- A short mast on top of an aircraft's hub carries the satellite receiver. This part holds the mast's lower end.
- Datum: mast axis, z = 0 on the top face of the hub plate.
- Plate: 2 mm thick, four 3.4 mm holes on a 22 mm circle at 0, 90, 180 and 270 degrees, for M3 button-head screws with heads 5.7 mm across.
- Mast: upright 8 mm tube, with its end at z = 4. It stays in for good.
- The battery's mounting begins 17.5 mm behind the axis.
- Load: a knock of 10 N from the side, 130 mm above the plate.
- The receiver has a compass, so nothing magnetic.
- Needed: 60 a year, without mould tools.

Sixty small sockets a year, not magnetic and lightly loaded, suit sintered PA12.

A round flange, 30 mm across and 4 mm thick, covers the four screws and stays 2.5 mm clear of the battery's mounting. Out of it rises a boss, to 22 mm above the plate, which tapers from 16 to 14 mm. The screw heads come within 8.15 mm of the axis, and at their level the boss has a radius of 7.8 mm, so they just clear it.

The mast is glued into an 8.4 mm bore, 18 mm deep, with a countersunk mouth that guides the tube in. The bore stops at the flange, so the mast stands on 4 mm of nylon. A 10 N knock gives 10 x 126 = 1,260 N·mm at the foot of the boss. With a section modulus of about 340 mm³ that is under 4 MPa.

The part in build123d (millimetres):

```python
"""Mast foot."""

from math import cos, radians, sin
from build123d import *

M3_CLEAR = 3.4
MAST_D = 8
MAST_SCREWS = 22
MAST_PLAY = 0.4
FOOT_D = 30
FOOT_T = 4
FOOT_H = 22
LEAD_IN = 0.8
BASE = (Align.CENTER, Align.CENTER, Align.MIN)


def polar(r, angles):
    return [(r * cos(radians(a)), r * sin(radians(a))) for a in angles]


FOOT_HOLES = polar(MAST_SCREWS / 2, (0, 90, 180, 270))

with BuildPart() as p:
    Cylinder(FOOT_D / 2, FOOT_T, align=BASE)
    Cone(8, 7, FOOT_H, align=BASE)
    with Locations((0, 0, FOOT_H)):
        CounterSinkHole((MAST_D + MAST_PLAY) / 2, MAST_D / 2 + LEAD_IN, FOOT_H - FOOT_T, 90)
    with Locations(*FOOT_HOLES):
        Hole(M3_CLEAR / 2)

result = p.part
```
